- Sits on a servo's shaft and springs a thin ball bearing oval, so that the bearing's outer ring stands 0.3 proud on the long axis.
- Datum: the part's front face; depths run backward. There is free room to depth 9.
- Motor shaft: 8 mm, with a 3 mm key to DIN 6885. It alone centres and holds the part.
- Bearing: bore 25, width 6, inner ring 0.8 thick, front flush with the datum. It has 0.02 play a side when free; a press of 0.02 on diameter uses half of that.
- The bearing's cage runs between radii 14.1 and 15.3, its back at depth 5.8, and can creep backward off the balls. The outer ring starts at radius 15.9 on the short axis.
- Speed 2,000 rpm; torque up to 0.7 Nm.
- With the motor off, service must be able to draw it out of the gear from the front.
- 5,000 pieces a year.

The bearing keeps 0.01 mm of play a side once pressed on, and the cam must take that up before anything moves. So it lifts 0.31 mm for 0.3 mm outside. On a mean diameter of 25.02 mm, that makes an ellipse of 25.64 × 24.40 mm.

0.7 Nm on a 4 mm shaft radius is only 175 N at the key, so plain C45 is enough. It is turned and drilled from bar. The oval and the 8 mm bore are finished in one set-up, because any offset between them would shake the bearing.

Behind the oval, a 26.4 mm shoulder stops the inner ring. Behind that, a 30 mm flange overlaps the cage by 0.9 mm and keeps it on the balls, while staying clear of the outer ring. The whole is 7.2 mm long.

The keyway is broached through. Two M4 holes, 18 mm apart, take a puller.

The part in CadQuery (millimetres):

```python
"""Cam. Long axis on X; the front face, the datum, lies at z = 23.2, and depths run toward -Z."""

import cadquery as cq

EDGE = 0.3  # chamfer on the oval's front edge and at both mouths of the bore
M4 = 4
DEFLECTION = 0.3  # the bearing's outer ring stands so far outside its mean circle on the long axis
CAM_D, CAM_GRIP, CAM_FACE = 25, 0.02, 23.2
SHAFT_D, KEY_WIDTH, KEY_FLOOR = 8, 3, 5.4
PULL_PCD, PULL_HOLES, PULL_MOUTH = 18, 2, 4.5
WAVE_WIDTH = 6
WAVE_PLAY = 0.02  # a side in the free bearing, class C5
RUNNING_PLAY = WAVE_PLAY - CAM_GRIP / 2  # what the press on the cam leaves of it
CAM_LIFT = DEFLECTION + RUNNING_PLAY  # the cam takes that play up on its long axis, and the balls run free on the short one
CAM_SHOULDER = CAM_FACE - WAVE_WIDTH
SHOULDER_D, SHOULDER_LENGTH = 26.4, 0.4
RETAINER_D, RETAINER_LENGTH = 30, 0.8  # flange that keeps the cage on its balls
CAM_BACK = CAM_SHOULDER - SHOULDER_LENGTH - RETAINER_LENGTH
LONG_AXIS_ANGLE, PULL_ANGLE, KEY_ANGLE = 45, 9, 273


def rims(part, *diameters):
    """The round edges of these diameters."""
    return part.edges("%CIRCLE").filter(lambda e: any(abs(2 * e.radius() - d) < 1e-4 for d in diameters))


mean = (CAM_D + CAM_GRIP) / 2
shoulder = cq.Workplane("XY", origin=(0, 0, CAM_SHOULDER)).circle(SHOULDER_D / 2).extrude(-SHOULDER_LENGTH)
retainer = cq.Workplane("XY", origin=(0, 0, CAM_BACK)).circle(RETAINER_D / 2).extrude(RETAINER_LENGTH)
key = (
    cq.Workplane("XY", origin=(0, 0, CAM_BACK))
    .box(KEY_FLOOR, KEY_WIDTH, CAM_FACE - CAM_BACK, centered=(False, True, False))
    .rotate((0, 0, 0), (0, 0, 1), KEY_ANGLE - LONG_AXIS_ANGLE)
)

cam = (
    cq.Workplane("XY", origin=(0, 0, CAM_SHOULDER))
    .ellipse(mean + CAM_LIFT, mean - CAM_LIFT)
    .extrude(WAVE_WIDTH)
    .faces(">Z")
    .edges()
    .chamfer(EDGE)
    .union(shoulder)
    .union(retainer)
    .faces(">Z")
    .workplane(origin=(0, 0, CAM_FACE))
    .hole(SHAFT_D)
    .polarArray(PULL_PCD / 2, PULL_ANGLE - LONG_AXIS_ANGLE, 360, PULL_HOLES)
    .cskHole(M4, PULL_MOUTH, 90)
)
cam = rims(cam, SHAFT_D).chamfer(EDGE)

result = cam.cut(key)
```
